A quadcopter's motor-control board gets no air from the propellers and makes some 8 to 14 W in a laden hover. A plate beneath it is to spread that heat and pass it to the deck below. Datum: board centre, on the deck.

- The board's underside is 3.9 mm above the deck. Its hot transistors and soft 1 mm pads fill the upper 1.9 mm.
- Mounting nuts, 5.6 mm across, and 6 mm grommets stand at (±15.25, ±15.25).
- Other nuts, 5.6 mm across, stand at (±23, ±25).
- Tall parts hang from the board within 5.5 mm of the centreline x = 0, from y = ±13.5 outward.
- The board is 46 mm wide and 44 mm long; stay under it.
- No short circuit to the board, even if a pad slips.
- 1,200 a year.

The gap leaves 2 mm under the pads, and the plate uses all of it, since thickness is what carries heat sideways. Aluminium 5052-H32 sheet conducts well, and a laser cuts the flat shape without tooling. Anodising gives it an insulating skin behind the pads.

At 44 x 43 mm it covers nearly the whole board. Four 6.4 mm holes on the 30.5 mm square clear the nuts and grommets, so the board still floats on its rubber and never rests on the plate. The outer corners are rounded to 3 mm and pass the neighbouring nuts by almost 2 mm.

A notch in each end, 12 mm wide and 8.5 mm deep, makes room for the tall parts. Between the notches 26 mm of plate remains, which joins the two hot halves so that they share their heat. It lies flat on the deck and is held there by adhesive tape.

CAD program (CadQuery, mm):

```python
"""Heat spreader."""

import cadquery as cq

STACK = 30.5  # standard board pattern, M3
BOARD_R = 3
SPREADER_W, SPREADER_L, SPREADER_T, SPREADER_HOLE = 44, 43, 2, 6.4  # leads the bridges' heat into the frame
SPREADER_NOTCH = (6, 13)


def make_heat_spreader():
    x, y = SPREADER_NOTCH
    return (
        cq.Workplane("XY")
        .rect(SPREADER_W, SPREADER_L)
        .extrude(SPREADER_T)
        .edges("|Z")
        .fillet(BOARD_R)
        .faces(">Z")
        .workplane(origin=(0, 0, 0))
        .rarray(1, SPREADER_L, 1, 2)
        .rect(2 * x, SPREADER_L - 2 * y)
        .cutThruAll()
        .edges("|Z")
        .edges(cq.selectors.BoxSelector((-x - 1, -SPREADER_L, -1), (x + 1, SPREADER_L, SPREADER_T + 1)))
        .fillet(1)
        .faces(">Z")
        .workplane(origin=(0, 0, 0))
        .rarray(STACK, STACK, 2, 2)
        .hole(SPREADER_HOLE)
    )


result = make_heat_spreader()
```
